Ten of these are needed a year, five to a machine. They carry the base plate of a micrometre positioner above an optical table.

- Below each stands a 25 mm round pedestal, its top 34 mm above the table, with an M8 stud 14 mm long.
- Above, the underside of the base lies 190 mm over the table. The base is 20 mm thick and has M8 threads right through.
- The five must hold the base flat without twisting it.
- The machine and its payload weigh about 530 N; assume that one post may carry it all.
- It is assembled and taken down by hand, and wiped clean with alcohol.

The neighbours leave 190 − 34 = 156 mm between faces. All five posts of a machine are faced to one length within 0.02 mm, since any difference would twist the base.

I turn them from 25 mm bright 304 bar, which matches the pedestal and needs only passivating. Under 530 N a post shortens by 530 × 156 / (193,000 × 491) = 0.9 µm, so the weight does not ask for a thicker one.

The top has its own M8 stud, 14 mm long, with a relief at its root so that the shoulder seats fully. The foot has an M8 thread 17 mm deep, so the pedestal's 14 mm stud cannot bottom before the faces meet. A 5 mm cross hole, 16 mm below the top, takes a tommy bar for tightening.

The model, in CadQuery:

```python
"""Post. Its foot lies on z = 0, which is the pedestal's top, 34 mm above the table; its stud points up."""

import math
import cadquery as cq

PITCH = {3: 0.5, 4: 0.7, 5: 0.8, 6: 1, 8: 1.25}
TAP_DRILL = {3: 2.5, 4: 3.3, 5: 4.2, 6: 5, 8: 6.8}
POSE = {"X": 0, "Y": 0, "Z": -8}  # each pair's way from mid-stroke
AXIS_H = 31
SADDLE_TOP = 16
ROD_T = 12
ROD_Z = AXIS_H + SADDLE_TOP
LEG_H = ROD_Z + ROD_T / 2  # of the leg's line of thrust above the actuator's seat
SEAT = 1  # depth of a locating seat
PLATFORM_Z = 232
Y_BALL_RISE = 22

POST_D = 25
PEDESTAL_H = 34
POST_STUD = 14
POST_TOMMY = 5
TOMMY_DOWN = 16
POST_CHAMFER = 0.8
POST_SOCKET = POST_STUD + 3  # depth of the thread that takes the pedestal's stud
BASE_T = 20
DECK = PLATFORM_Z + Y_BALL_RISE - POSE["Z"] - LEG_H + SEAT  # the base's top
POST_L = DECK - BASE_T - PEDESTAL_H  # the five of a machine are faced to one length, within 0.02


def threaded_stud(z):
    """The profile of a post's M8 stud with its relief, from the shoulder at z to the axis."""
    return [(3.1, z), (3.1, z + 2.5), (4, z + 2.5), (4, z + POST_STUD - 0.9), (3.1, z + POST_STUD), (0, z + POST_STUD)]


r, c = POST_D / 2, POST_CHAMFER
post = (
    cq.Workplane("XZ")
    .polyline([(0, 0), (r - c, 0), (r, c), (r, POST_L - c), (r - c, POST_L), *threaded_stud(POST_L)])
    .close()
    .revolve(360, (0, 0, 0), (0, 1, 0))
)

# Tapped hole; it is drilled three pitches deeper.
post = post.faces("<Z").workplane(origin=(0, 0, 0)).hole(8, POST_SOCKET)
post = post.faces("<Z").workplane(origin=(0, 0, 0)).hole(TAP_DRILL[8], POST_SOCKET + math.ceil(3 * PITCH[8]))

tommy = (
    cq.Workplane("XZ", origin=(0, 0, POST_L - TOMMY_DOWN))
    .circle(POST_TOMMY / 2)
    .extrude(POST_D, both=True)
)
post = post.cut(tommy)

result = post
```
